Job: open and close one spring clamp in a 16 A plug, and stay open by itself while the core goes in. Distances run rearward from the chamber's front floor, heights outward from the pin's axis.

- Grooves in the chamber: 11.5 wide, 1.6 high, their outer side at height 9.84.
- Spring, 9.5 wide: its outer surface dips to height 6.05 at 9.9 mm, then ramps up to a knee 8.24 high at 17.2 mm. Pressing the knee down to 6.15 opens the clamp; it moves about 0.7 mm rearward meanwhile.
- Cover: from 22.3 to 25.3 mm, with an opening 6.1 wide between heights 6.6 and 9.9. It must stop the travel.
- A shoulder of the housing, at 34.0 mm and from height 8.45 outward, pushes forgotten slides shut.

The user draws it with a 3 mm screwdriver, about 50 N at the tip, levering on the cover's rear rim, whose outer edge is at height 11.85. Plugs contain four each, so 800,000 are needed a year.

A cam has to slide under load next to live parts, and 800,000 a year justify a multi-cavity mould. The material is flame-retardant PA6 with 30% glass. The back is flat and forms the parting face, with cam and head on the other side.

The plate is 11.3 × 1.4 mm and runs in the grooves with 0.1 mm a side. It ends at 14.5 mm in two shoulders, which meet the cover after 7.8 mm of travel. The cam is 2.6 mm long and reaches down to height 6.15. At rest it lies in the spring's dip. After 7.8 mm it stands at 17.7 mm, on top of the pressed knee. There the spring pushes square to the travel, so friction holds the slide open. Both cam edges have a 0.9 mm radius to climb the ramp.

The head is 5.8 × 3 mm and ends 0.3 mm short of the housing's shoulder. Its eye, 3.3 mm wide, is bevelled at 55° so that the blade can lean over and lever on the cover's rim.

The part in CadQuery (millimetres):

```python
"""Terminal slide. Drawn rearward, its cam climbs the spring's ramp and rests on the knee, clamp open.

X points forward, with the chamber's front floor at x = -6.5; Y is the height from the pin's axis.
"""

from math import cos, radians, sin, tan
import cadquery as cq


def turned(x, y, angle):
    a = radians(angle)
    return cq.Vector(x * cos(a) - y * sin(a), x * sin(a) + y * cos(a))


play = 0.1  # a side
seam_x = -3
closing_x = -40.5
shoulder_l = 2
strip_t, strip_w, bend_r = 0.76, 9.5, 3.05
loop_x = -10.5
back_l, back_angle, ramp_l, ramp_angle = 4, 18, 5.2, 20
slide_w, slide_t, cam_l, stroke = 11.3, 1.4, 2.6, 7.8
head_w, head_t, head_x = 5.8, 3, closing_x + 3 * play
eye_w, eye_l, eye_angle = 3.3, 1.7, 55
shoulder_x = seam_x - shoulder_l
loop_y = strip_t + bend_r
mid_r = bend_r + strip_t / 2
waist = cq.Vector(loop_x, loop_y) + turned(-back_l, 2 * mid_r, back_angle)
knee = waist + turned(-ramp_l, -2 * mid_r, -ramp_angle)
slide_y = knee.y + bend_r + strip_t + play + slide_t
carrier_wall = 1.5
cover_x = -28.8
cover_t = 3
chamber_x = shoulder_x - carrier_wall
cover_back = cover_x - cover_t

stop_x, cam_y = cover_x + stroke, waist.y - bend_r + play

# Plate whose edges run in the chamber's grooves and end in two stop shoulders
plate = (
    cq.Workplane("XZ", origin=(0, slide_y, 0))
    .moveTo((chamber_x + stop_x) / 2, 0)
    .rect(chamber_x - stop_x, slide_w)
    .extrude(slide_t)
    .moveTo((chamber_x + head_x) / 2, 0)
    .rect(chamber_x - head_x, head_w)
    .extrude(slide_t)
)

# Cam and head, with the spring's recess between them
cam = (
    cq.Workplane("XZ", origin=(waist.x, slide_y - slide_t, 0))
    .rect(cam_l, strip_w)
    .extrude(slide_y - slide_t - cam_y, taper=3)
    .faces("<Y")
    .edges("|Z")
    .fillet(0.9)
)
head = (
    cq.Workplane("XZ", origin=((cover_x + head_x) / 2, slide_y - slide_t, 0))
    .rect(cover_x - head_x, head_w)
    .extrude(head_t - slide_t, taper=2)
)

# Eye for a 3 mm screwdriver, bevelled so that the blade levers on the cover's rim for the whole stroke
eye_x, run = cover_back - eye_l, head_t * tan(radians(eye_angle))
eye = (
    cq.Workplane("XY")
    .polyline([
        (eye_x, slide_y - head_t),
        (cover_back, slide_y - head_t),
        (cover_back + run, slide_y),
        (eye_x - play, slide_y),
    ])
    .close()
    .extrude(eye_w / 2, both=True)
)

result = plate.union(cam).union(head).cut(eye)
```
